Some buyers will put a stacker behind the pallet machine. Its frame needs a level edge under the near discharge arm that can be set lengthwise on site.

With the arm lowered, a 6 mm guide plate hangs beside it. The plate has a level slot, 116 mm long and 13.5 mm wide, whose centre is the datum. Your piece lies against the plate's inner face. M12 x 20 screws with 2.5 mm washers come through the slot from outside, and an M8 set screw pushes the front one's head rearward.

The level edge must lie 100 mm below the slot, and be at least 150 mm long. It should move at least 40 mm rearward. The arm's underside slopes down rearward at 40°, from 120 mm above the slot at its rear end to the slot's own level 200 mm behind its centre. Allow for 400 N upward, a pallet's weight, anywhere along the edge. 60 a year, outdoors at times.

A flat plate does this job, laser-cut from S235 and painted. Its thickness follows from the screws: of their 20 mm, the washer and guide plate take 8.5 mm, so 11.5 mm is left for thread. A 12 mm plate uses all of it, and the screw ends don't stand out on the far side.

Two tapped M12 holes, 35 mm apart at 42 and 7 mm in front of the slot's centre, hold the shoe level once the screws are tight. From there the pair can move 58 mm rearward before the second screw meets the slot's end. The screws have 1.5 mm of play in the slot, which lets the loose shoe tilt by 2.5°, or 8 mm over its lower edge, so set that edge with a spirit level before tightening them. The M8 set screw is 50 mm long in a 10 mm lug: its tail enters the lug once the shoe has moved 29 mm, and leaves the thread at 39 mm. Fit one 60 mm long, which still has 9 mm of thread in the lug at 40 mm.

The lower edge is 182 mm long. Above its front tip the plate is cut back in a slope, 50 mm long and 68 mm high. The top edge stays 23 mm above the slot, clear of the arm.

The worst push is at the front tip, about 93 mm from the middle of the screws: 37 N m, or roughly 1.3 kN on one screw. Friction under a tightened M12 holds that.

CAD program (OpenSCAD, mm):

```openscad
// Guide shoe.

$fn = 96;

SHOE_T = 12;
GUIDE_SLOT = [632, 742];
SHOE_BOLTS = [590, 625];
GUIDE_SHOE = [[515, 642], [697, 642], [697, 765], [565, 765], [565, 710]];

bolt_d = 12;
corner = 4;
eps = 0.01;

// Rounds inner corners first, then outer ones.
module rounded(r) {
    offset(r = r) offset(delta = -r)
        offset(r = -r) offset(delta = r)
            children();
}

module plate(outline, thickness, corner) {
    linear_extrude(thickness)
        rounded(corner)
            polygon(outline);
}

module drill(d, depth) {
    translate([0, 0, -eps])
        cylinder(d = d, h = depth + 2 * eps);
}

difference() {
    plate([for (p = GUIDE_SHOE) p - GUIDE_SLOT], SHOE_T, corner);
    for (bolt = SHOE_BOLTS)
        translate([bolt - GUIDE_SLOT[0], 0, 0])
            drill(bolt_d, SHOE_T);
}
```
